- Keeps rain and pesticide mist out of a drone battery where a finned cooler passes through the lid.
- Below: the cooler's flat deck, 164 × 50 mm. Its fins rise from the middle and cover 147 × 35 mm.
- Above: the flat underside of a moulded lid with a window of 150 × 38 mm, on the same centre.
- The gap between deck and lid is nominally 2 mm. It varies with the height of the circuit board that carries the cooler.
- The pressure must stay low, since it also bears on the circuit board.
- It is fitted once and stays pressed for the battery's life.
- One per battery, 50,000 a year.

A varying gap and a circuit board beneath both call for something soft, so this is foam. It must be closed-cell, such as soft EPDM: open cells pressed this lightly would let water through. It is 3 mm thick and is pressed to 2 mm. That third of squeeze still seals if the gap opens by a few tenths.

The outline is the deck's, 164 × 50 mm, and the opening is the window's, 150 × 38 mm. That leaves a frame 7 mm wide at the ends and 6 mm along the sides, with 1.5 mm between it and the fins. All corners have 2 mm radii.

It is a flat frame, so a steel-rule die cuts it from sheet in one stroke. How well the foam recovers after years under pressure has to be tested.

The part in build123d (millimetres):

```python
"""Sink gasket."""

from functools import cache
from math import radians, sin, tan
from build123d import *

CUT = Mode.SUBTRACT
SINK_LONG = 164
SINK_W = 50
SINK_WINDOW = (150, 38)
SINK_GASKET = (3, 2)


def corner_arc(before, at, after, radius):
    """Start, middle and end of the arc that rounds a corner."""
    a, b = (before - at).normalized(), (after - at).normalized()
    half = radians(a.get_angle(b)) / 2
    return at + a * (radius / tan(half)), at + (a + b).normalized() * (radius / sin(half) - radius), at + b * (radius / tan(half))


def rounded_path(points, radii, close):
    """Straights through the points, with an arc at each that has a radius."""
    spots = [corner_arc(points[k - 1], p, points[(k + 1) % len(points)], r) if r else (p,) for k, (p, r) in enumerate(zip(points, radii))]
    edges = []
    for k, spot in enumerate(spots):
        if len(spot) == 3:
            edges.append(Edge.make_three_point_arc(*spot))
        if close or k + 1 < len(spots):
            edges.append(Edge.make_line(spot[-1], spots[(k + 1) % len(spots)][0]))
    return Wire(edges)


def outline(*corners):
    """A sketch from its corners: (x, y) or (x, y, radius)."""
    if sum(a[0] * b[1] - b[0] * a[1] for a, b in zip(corners, corners[1:] + corners[:1])) < 0:
        corners = corners[::-1]
    return Face(rounded_path([Vector(*c[:2]) for c in corners], [c[2] if len(c) > 2 else 0 for c in corners], True))


def oblong(w, h, r=0, at=(0, 0)):
    return outline(*[(at[0] + sx * w / 2, at[1] + sy * h / 2, r) for sx, sy in ((1, 1), (-1, 1), (-1, -1), (1, -1))])


def prism(sketch, z0, z1, draft=0, on=Plane.XY):
    """The sketch extruded from z0 to z1, narrowing by the draft."""
    solid = extrude(sketch, abs(z1 - z0), taper=draft, mode=Mode.PRIVATE).solid()
    return on * Pos(0, 0, z0) * (solid if z1 > z0 else solid.mirror(Plane.XY))


def pad(sketch, z0, z1, draft=0, on=Plane.XY, mode=Mode.ADD):
    add(prism(sketch, z0, z1, draft, on), mode=mode)


@cache
def make_sink_gasket():
    with BuildPart() as gasket:
        pad(oblong(SINK_LONG, SINK_W, 2), 0, SINK_GASKET[0])
        pad(oblong(*SINK_WINDOW, 2), 0, SINK_GASKET[0], mode=CUT)
    return gasket.part


result = make_sink_gasket()
```
